Please design the hand lever of an over-centre latch on a kitchen jar. A wire loop hangs on it and pulls the lid down; the thumb lifts the lever's tail to release it.

Positions are for the shut latch, from the rivet's axis:
- Rivet: 2.5 mm, through two fixed lugs that measure 10.7 mm over their outsides.
- Stop: a pin 9.5 mm nearer the jar, at the same height. Its 4 mm heads reach from 5.35 to 6.85 mm each side of the middle.
- Loop: two 2.2 mm wire pins, entering from the sides, 3.9 mm nearer the jar and 10.4 mm below. They pull up with about 90 N together, leaning 3° towards the jar. The loop's legs leave 17.3 mm between them.
- Jar wall: 16.5 mm from the rivet, upright. Leave at least 5 mm behind the tail for a thumb.

It is opened twice a day in a damp kitchen. 50,000 a year.

The loop's pull passes 4.4 mm on the jar side of the rivet, so it holds the lever shut against the stop. The lever only has to join rivet, loop and stop stiffly, and offer a tail.

A channel folded from 0.91 mm sheet does this in one piece. It is 13 mm wide, which leaves 11.18 mm inside for the 10.7 mm lugs. Both cheeks carry a 2.6 mm rivet hole and a 3.2 mm eye for the loop. Their long edge, an arc of 24 mm radius, rests on the stop's heads.

The sheet is 420 stainless, stamped and folded in a progressive die and then hardened, because wire turns in thin eyes. Each eye sees 45/(2.2 × 0.91) = 22 MPa.

The tail is a flat spoon, 15 mm wide, bent 16° away from the jar. This leaves about 7 mm for the thumb; a straight tail would leave under 2.

The part in OpenSCAD (millimetres):

```openscad
/*
Lever.

x runs down the back from the rivet, and the cheeks rise to +z from the back's outer face at z = 0.
The rivet's axis is at x = 0, z = 7. Shut, the cheeks point to the jar, and the back leans 26 degrees
from upright, with its lower end nearer the jar.
*/

$fn = 96;
ARC_STEPS = 24;  // facets in each rounded corner
EPS = 0.01;

RIVET_HOLE = 2.6;
LOOP_HOLE = 3.2;
LEVER_T = 0.91;
LEVER_BEND = 1.4;
LEVER_BACK = 7;
EYE_X = 11.5;
EYE_H = 5.7;
CHEEK_TOP = -5;
CHEEK_KNEE = 10.5;
CHEEK_END = 24.5;
CHEEK_H = 13.6;
CHEEK_LOW = 2.6;  // a folded cheek ends in a step, not a blend
CHEEK_NOSE = 7;
CHEEK_R = 24;
TAIL_AT = 25.8;
TAIL_L = 19.5;
TAIL_BEND = 16;
TAIL_R = 3;
LEVER_W = 13;
TAIL_W = 15;

// The [x, z] point of the tail's bend at a radius and an angle from its start.
function on_bend(radius, angle) =
    [TAIL_AT + radius * sin(angle), -TAIL_R + radius * cos(angle)];

function unit(v) = v / norm(v);

// The points that round corner c, between its neighbours p and n, to radius r.
function corner(p, c, n, r) =
    r == 0 ? [c] :
    let (
        u = unit(p - c),
        v = unit(n - c),
        half = acos(u * v) / 2,
        centre = c + unit(u + v) * r / sin(half),
        start = c + u * r / tan(half) - centre,
        from = atan2(start[1], start[0]),
        sweep = (180 - 2 * half) * sign(cross(-u, v))
    )
    [for (i = [0:ARC_STEPS])
        let (a = from + sweep * i / ARC_STEPS)
        centre + r * [cos(a), sin(a)]];

// A polygon of [x, y, corner radius] points.
module rounded_polygon(pts) {
    count = len(pts);
    xy = [for (p = pts) [p[0], p[1]]];
    polygon([
        for (i = [0:count - 1])
            each corner(xy[(i + count - 1) % count], xy[i], xy[(i + 1) % count], pts[i][2])
    ]);
}

// x, z, corner radius
CHEEK = [
    [CHEEK_TOP, 0, 0],
    [CHEEK_TOP, CHEEK_H, CHEEK_NOSE],
    [CHEEK_KNEE, CHEEK_H, CHEEK_R],
    [CHEEK_END, CHEEK_LOW, 0],
    [CHEEK_END, 0, 0]
];
BACK_W = LEVER_W - 2 * (LEVER_T + LEVER_BEND);
// x, y, corner radius
SPOON = [
    [0, BACK_W / 2, 0],
    [1.5, BACK_W / 2, 1.5],
    [5, TAIL_W / 2, 8],
    [TAIL_L, TAIL_W / 2, TAIL_W / 2 - 0.5]
];

// A long bar on z = bottom, with its two lower edges rounded.
module bar(width, bottom, radius) {
    top = bottom + 2 * CHEEK_H;
    rotate([90, 0, 90])
        linear_extrude(height = 3 * CHEEK_END, center = true)
            rounded_polygon([
                [-width / 2, top, 0],
                [-width / 2, bottom, radius],
                [width / 2, bottom, radius],
                [width / 2, top, 0]
            ]);
}

module channel() {
    difference() {
        intersection() {
            rotate([90, 0, 0])
                linear_extrude(height = LEVER_W + 2, center = true)
                    difference() {
                        rounded_polygon(CHEEK);
                        translate([0, LEVER_BACK]) circle(d = RIVET_HOLE);
                        translate([EYE_X, EYE_H]) circle(d = LOOP_HOLE);
                    }
            bar(LEVER_W, 0, LEVER_BEND + LEVER_T);
        }
        // inside
        bar(LEVER_W - 2 * LEVER_T, LEVER_T, LEVER_BEND);
    }
}

// runs a little into the back and into the spoon
module neck() {
    past = EPS * [cos(TAIL_BEND), -sin(TAIL_BEND)];
    rotate([90, 0, 0])
        linear_extrude(height = BACK_W, center = true)
            polygon([
                [CHEEK_END - EPS, 0],
                for (a = [0:TAIL_BEND]) on_bend(TAIL_R, a),
                on_bend(TAIL_R, TAIL_BEND) + past,
                on_bend(TAIL_R + LEVER_T, TAIL_BEND) + past,
                for (a = [0:TAIL_BEND]) on_bend(TAIL_R + LEVER_T, TAIL_BEND - a),
                [CHEEK_END - EPS, LEVER_T]
            ]);
}

// flat spoon for the thumb
module spoon() {
    at = on_bend(TAIL_R + LEVER_T / 2, TAIL_BEND);
    translate([at[0], 0, at[1]])
        rotate([0, TAIL_BEND, 0])
            linear_extrude(height = LEVER_T, center = true)
                rounded_polygon([
                    each SPOON,
                    for (i = [len(SPOON) - 1:-1:0]) [SPOON[i][0], -SPOON[i][1], SPOON[i][2]]
                ]);
}

union() {
    channel();
    neck();
    spoon();
}
```
